A pool robot looks ahead with two sealed ultrasonic transducers, 200 kHz, each 16 mm across and 11 mm long, and this part carries them behind a closed front. It sits in a round-ended rebate in the hull's wall, 78.3 x 26.3 mm and 2 mm deep, and should end flush with the wall. Behind the rebate the wall is open over 73 x 21 mm. The transducers stand 20 mm to each side of the centre, face forward, with leads leaving from their backs. The hull floods, so both sides see the same pressure, down to 3 m in chlorinated water. Sound has to pass with little loss. We need 30,000 a year.

The part must be thin in front of the transducers and hold them square. I mould it in PC as one plate, 78 x 26 x 2 mm, which leaves 0.15 mm all round in the rebate and a glue ledge about 2.5 mm wide. At 200 kHz the wavelength in PC is about 11 mm, so a 2 mm pane is nearly a fifth of a wave, which is not thin to the sound. The loss at its front stays small because PC's acoustic impedance, about 2.7 MRayl, is only 1.8 times water's 1.5: where the pane meets the water, about 8% of the power is reflected, or 0.4 dB, each way. But the transducers are bonded to its back, and a layer this thick can also shift their tuning, so the echo has to be measured through a bonded piece of 2 mm PC sheet before the mould is cut. Since the hull floods, the pane carries no pressure and needs no ribs.

Two round sockets on the back take the transducers, which are bonded flat to the pane. Their bores are 16.05 mm at the floor and open slightly toward the mouth for draft. They are 6 mm deep, enough to keep an 11 mm body straight while the glue sets, and leave its lead end free. Outside they are 19 mm at the root, so they pass the 21 mm opening with 1 mm to spare on each side.

The part in FreeCAD (millimetres):

```python
"""Sonar window."""

import math

import FreeCAD as App
import Part
from FreeCAD import Vector

DRAFT = 1
LEAST_DRAFT = 0.6
SIDES = (1, -1)
WINDOW_SIZE = (78, 26)
SONAR_X = 20
SONAR_D = 16


def slope(height, angle=DRAFT):
    return abs(height) * math.tan(math.radians(angle))


def stadium(width, length):
    r = length / 2
    x = width / 2 - r
    edges = [
        Part.LineSegment(Vector(-x, -r, 0), Vector(x, -r, 0)).toShape(),
        Part.Arc(Vector(x, -r, 0), Vector(x + r, 0, 0), Vector(x, r, 0)).toShape(),
        Part.LineSegment(Vector(x, r, 0), Vector(-x, r, 0)).toShape(),
        Part.Arc(Vector(-x, r, 0), Vector(-x - r, 0, 0), Vector(-x, -r, 0)).toShape(),
    ]
    return Part.Face(Part.Wire(edges))


def posts(spots, root, tip, d, draft=DRAFT):
    """Round bosses, d across at the tip and drafted toward the root."""
    radii = (d / 2 + slope(tip - root, draft), d / 2)
    low, high = radii if tip > root else radii[::-1]
    return [
        Part.makeCone(low, high, abs(tip - root), Vector(u, v, min(root, tip)))
        for u, v in spots
    ]


def holes(spots, start, end, d, draft):
    """Cored holes, d across at the end."""
    return posts(spots, start, end, d, draft)


def make_sonar_window():
    """Its face is at z = 0, and the transducers' sockets point to -z."""
    sockets = [(side * SONAR_X, 0) for side in SIDES]
    window = stadium(*WINDOW_SIZE).extrude(Vector(0, 0, -2))
    window = window.multiFuse(posts(sockets, -1, -8, SONAR_D + 2.8)).removeSplitter()
    for hole in holes(sockets, -8, -2, SONAR_D + 0.05, LEAST_DRAFT + 0.1):
        window = window.cut(hole)
    return window.removeSplitter()


result = make_sonar_window()
Part.show(result)
```
